- Grips a strawberry's stalk, about 1.5 mm thick, between two robot fingers once it is cut.
- Each finger end has a flat seat 16 mm long and 7.75 to 8 mm high, sunk 1.2 mm below the finger's closing face.
- A seat of the same length and depth faces it. The fingers can close until their faces touch.
- Available force on the pair: about 6 N.
- The stalk must not slip under a total load of 0.1 kg, nor be crushed by a hard edge.
- Damp air and plant sap; the piece wears and must be replaceable.
- 20 a year.

Soft foam wraps round a stalk and evens out its thickness. I cut the piece by laser from 2 mm sheet, which needs no die for 20 a year, and glue it into its seat.

At 14 × 7 mm it leaves 1 mm free at each end of the seat and at least 0.25 mm above and below, so its edges stay off the finger's edges. The corners have a 0.5 mm radius.

Thickness sets the grip. The seat is 1.2 mm deep, so the cushion stands 0.8 mm proud. With the fingers shut and empty, two cushions share 2.4 mm and each is squeezed by 40 %. A stalk squeezes them further.

Over the full face, 6 N is 6 / 98 = 0.06 MPa, so the grade must be soft. Holding 0.1 kg on a wet stalk has to be tested.

The model, in build123d:

```python
"""Cushion."""

import functools
from build123d import *

UP = (0, 0, 1)
RIGHT = (1, 0, 0)
AHEAD = (0, 1, 0)
FINGER_H = 8.5
CUSHION_X = (95, 109)
CUSHION_T = 2


def span(size, middle=0):
    return (middle - size / 2, middle + size / 2)


def rounded(x, y, r):
    with BuildSketch() as face:
        with Locations((sum(x) / 2, sum(y) / 2)):
            RectangleRounded(x[1] - x[0], y[1] - y[0], r)
    return face.sketch


def prism(face, reach, axis="z", mode=Mode.ADD, taper=0):
    """Extrudes a face between two places on an axis. Its x and y become y and z (axis x), x and z (axis y), or stay."""
    plane, way = {"x": (Plane.YZ.offset(reach[0]), RIGHT), "y": (Plane.XZ.offset(-reach[0]), AHEAD), "z": (Plane.XY.offset(reach[0]), UP)}[axis]
    extrude(face.moved(plane.location), amount=reach[1] - reach[0], dir=way, taper=taper, mode=mode)


@functools.cache
def make_cushion():
    with BuildPart() as cushion:
        prism(rounded(span(CUSHION_X[1] - CUSHION_X[0]), span(FINGER_H - 1.5), 0.5), (0, CUSHION_T))
    return cushion.part


result = make_cushion()
```
